A spring contact is wanted for one blade of a C13 outlet, rated 10 A; 144,000 a year. Three of them together must let a plug go with 10 to 50 N.

Origin on the blade's axis at the panel's front face: x along the blade's width, y through its thickness, z toward the user, mm.
- The blade is 4 wide and 2 thick. It comes through a slot that ends at z=1.
- The contact sits in a plastic pocket, 9.2 in x and 5 in y, centred on the blade, open to the rear at z=-22.
- A copper bar, 0.8 thick and 9 deep, runs in x behind the pocket. Its near face is at y=2.45, and it spans z=-22.1 to -31.1. The contact must join it permanently and carry its current into it.

Air in the unit may be 25 °C above a room of 40 °C.

The contact must be a spring and a conductor at once, so it is phosphor bronze, 0.7 mm, tinned. At this number it runs in a progressive die, with inner bend radii of twice the strip.

Two leaves, 4.8 mm wide and 9 mm long, lean in at 8.5° until they stand 0.9 mm apart. A 2 mm blade opens each by about 0.55 mm. I estimate 12 N a leaf, as the channel behind it gives too; this is to be tested. Six leaves at a friction of 0.2 to 0.45 then give 14 to 32 N. The stress where a leaf leaves the channel is 12 × 9.7 / (4.8 × 0.7² / 6) = 300 MPa. Flared tips lead the blade in.

The leaves grow from a folded channel, 6.5 mm long, that fits the pocket and keeps them square. One side runs on as a flat tail, 6.9 mm wide. It lies against the bar's near face over 6.9 mm, an open lap for a laser weld, and carries 10 / 4.8 = 2.1 A/mm².

CAD program (FreeCAD, mm):

```python
"""C13 contact."""

import math

import FreeCAD as App
import Part
from FreeCAD import Vector

C13_CONTACT = dict(strip=0.7, wide=4.8, tail=6.9, angle=8.5)  # the leaves stand 0.9 apart and press a blade of 2 with 12 N each
FOLD_R, LEAF_GAP = 2, 5  # inner radius, and the channel's width inside, in thicknesses of the strip
CHANNEL_Z, WEB_CLEAR, TAIL_END = (-19, -12.5), 0.1, -29
LEAF_ROOT, LEAF_L, FLARE_L, FLARE_ANGLE = -11.5, 9, 1.5, 25  # the tips end at z=-0.9, 5.9 behind the outlet's face, which stands 5 proud of the panel


def along(point, length, angle):
    """The point moved by a length, at an angle from upright towards the other leaf."""
    a = math.radians(angle)
    return point[0] - length * math.sin(a), point[1] + length * math.cos(a)


def inside(point, thickness, before, after):
    """Corner of the sheet's inner face, between stretches at two angles from upright."""
    mitre = thickness / math.cos(math.radians(before - after) / 2)
    return along(point, mitre, (before + after) / 2 + 90)


def fillet(solid, radius, middles):
    """The solid with the edges nearest to the given middles rounded."""
    edges = [min(solid.Edges, key=lambda e: e.CenterOfMass.distanceToPoint(m)) for m in middles]
    return solid.makeFillet(radius, edges)


def contact(strip, wide, tail, angle):
    radius = FOLD_R * strip
    web, side = wide / 2 + WEB_CLEAR + radius + strip, (LEAF_GAP / 2 + 1) * strip
    height = CHANNEL_Z[1] - CHANNEL_Z[0]

    foot, root = (side, CHANNEL_Z[0]), (side, LEAF_ROOT)
    crest = along(root, LEAF_L, angle)
    tip = along(crest, FLARE_L, -FLARE_ANGLE)
    foot_in = inside(foot, strip, 0, 0)
    root_in = inside(root, strip, 0, angle)
    crest_in = inside(crest, strip, angle, -FLARE_ANGLE)
    tip_in = inside(tip, strip, -FLARE_ANGLE, -FLARE_ANGLE)

    def corner(point):
        return Vector(0, *point)

    outline = [foot, root, crest, tip, tip_in, crest_in, root_in, foot_in, foot]
    profile = Part.Face(Part.makePolygon([Vector(-wide / 2, *point) for point in outline]))
    leaf = profile.extrude(Vector(wide, 0, 0))
    leaf = fillet(leaf, radius + strip, [corner(root), corner(crest_in)])
    leaf = fillet(leaf, radius, [corner(root_in), corner(crest)])
    other_leaf = leaf.mirror(Vector(0, 0, 0), Vector(0, 1, 0))

    def folded(depth, half_width, fold_radius):
        """Block from x=0 to the depth, with its two upright edges there rounded."""
        block = Part.makeBox(depth, 2 * half_width, height, Vector(0, -half_width, CHANNEL_Z[0]))
        middle = CHANNEL_Z[0] + height / 2
        return fillet(block, fold_radius, [Vector(depth, y, middle) for y in (-half_width, half_width)])

    hollow = folded(web - strip, side - strip, radius)
    channel = folded(web, side, radius + strip).cut(hollow)

    tail_plate = Part.makeBox(
        tail, strip, CHANNEL_Z[1] - TAIL_END, Vector(wide / 2 - tail, side - strip, TAIL_END)
    )
    return channel.multiFuse([leaf, other_leaf, tail_plate]).removeSplitter()


result = contact(**C13_CONTACT)
Part.show(result)
```
